A hinged hood on a field vehicle comes down on two posts, one each side. Each side of the hood needs something to rest on its post, so that a spring latch lines up with its hole.

1. The post is 40 mm square with a flat plastic cap on top.
2. The hood's side is a 2 mm steel sheet. Its inner face stands 2 mm outside the post's outer face.
3. The latch hole lies 28 mm below the cap's top. The latch has 0.5 mm of play all round, so the height must repeat each time the hood shuts.
4. If someone leans on the hood, 300 N comes on one side.
5. The hood shakes on rough ground and stands in the rain. 60 are needed a year.

An angle of 3 mm S235, laser cut and folded once, is welded to the inside of the hood. Its underside lies on the cap and sets the hood's height directly, so nothing needs adjusting later. The latch sits in a boss that is welded to the hood too, and the two welds must keep their 28 mm to well within the 0.5 mm of play. Welding by eye doesn't hold that, so a jig pinned in the boss sets the angle while it is tacked.

The level leg is 36 mm deep. After the 2 mm gap it reaches over 34 of the post's 40 mm. The bend is rounded to 6 mm outside, so 30 mm lie flat on the cap and spread the load on the plastic. It is 40 mm long, as wide as the post.

Strength decides the thickness. With 300 N at the leg's tip, 33 mm from the upright, the bend sees 300 x 33 / 60 = 165 MPa; S235 yields at 235. At 2 mm it would see about 380. The upright leg is 25 mm high and gives the weld its length on the thin sheet.

The part in build123d (millimetres):

```python
"""Hood rest. Lies on a post's plug when the hood is shut, so that the latch finds its hole."""

import math
from build123d import *

NOSE_REST = (36, 40, 25, 3)


def folded(t, *flats, radii=None):
    """Sheet metal from the outside corners of its flats, the first anticlockwise as seen from outside.
    Each further flat folds from the first one that it shares an edge with, at an inside radius of t (or radii[its number]);
    where two flanges meet, the corner is left open for a weld."""
    flats = [[Vector(p) for p in flat] for flat in flats]
    normal = lambda f: sum((a.cross(b) for a, b in zip(f, f[1:] + f[:1])), Vector()).normalized()
    edge_of = lambda f, a, b: next((k for k in range(len(f)) if (f[k] - a).length < 0.01 and (f[(k + 1) % len(f)] - b).length < 0.01), None)
    setback, folds = [[0] * len(f) for f in flats], []
    for j in range(1, len(flats)):
        for i in range(j):
            for k, (a, b) in enumerate(zip(flats[i], flats[i][1:] + flats[i][:1])):
                if edge_of(flats[j], a, b) is not None:
                    flats[j].reverse()
                if (m := edge_of(flats[j], b, a)) is None:
                    continue
                n, way = normal(flats[i]), (b - a).normalized()
                angle = math.acos(n.dot(normal(flats[j])))
                if any(fold[1] == j for fold in folds):
                    setback[i][k] = setback[j][m] = t * math.tan(angle / 2) + 0.2
                    continue
                convex = normal(flats[j]).cross(-way).dot(n) < 0
                r = (radii or {}).get(j, t) + t * convex
                setback[i][k] = setback[j][m] = r * math.tan(angle / 2)
                folds.append((i, j, k, m, way, -r if convex else r, angle))
    trimmed = []
    for flat, backs in zip(flats, setback):
        n, corners = normal(flat), []
        for k, p in enumerate(flat):
            u, v = n.cross(p - flat[k - 1]).normalized(), n.cross(flat[(k + 1) % len(flat)] - p).normalized()
            c = u.dot(v)
            corners.append(p + (u * (backs[k - 1] - c * backs[k]) + v * (backs[k] - c * backs[k - 1])) / (1 - c * c))
        trimmed.append(corners)
    solids = [Solid.extrude(Face(Wire.make_polygon(corners)), normal(flat) * -t) for corners, flat in zip(trimmed, flats)]
    for i, j, k, m, way, r, angle in folds:
        a, b, c, d = trimmed[i][k], trimmed[i][(k + 1) % len(flats[i])], trimmed[j][(m + 1) % len(flats[j])], trimmed[j][m]
        start, end, n = a + way * max(0, (c - a).dot(way)), b + way * min(0, (d - b).dot(way)), normal(flats[i])
        edges = {fold[2] for fold in folds if fold[0] == i}
        start, end = start + way * t * ((k - 1) % len(flats[i]) in edges), end - way * t * ((k + 1) % len(flats[i]) in edges)  # corner reliefs
        root = Face(Wire.make_polygon([start, end, end - n * t, start - n * t]))
        solids.append(Solid.revolve(root, math.degrees(angle), Axis(start + n * r, way if r < 0 else -way)))
    return solids[0].fuse(*solids[1:], tol=1e-4).clean()


def strip(t, section, start, end, radii=None):
    """Sheet folded to a section of (x, z) corners, clockwise, from y = start to end."""
    return folded(t, *([(a[0], start, a[1]), (b[0], start, b[1]), (b[0], end, b[1]), (a[0], end, a[1])] for a, b in zip(section, section[1:])), radii=radii)


w, d, h, t = NOSE_REST
with BuildPart() as rest:
    add(strip(t, [(w, 0), (0, 0), (0, h)], -d / 2, d / 2))

result = rest.part
```
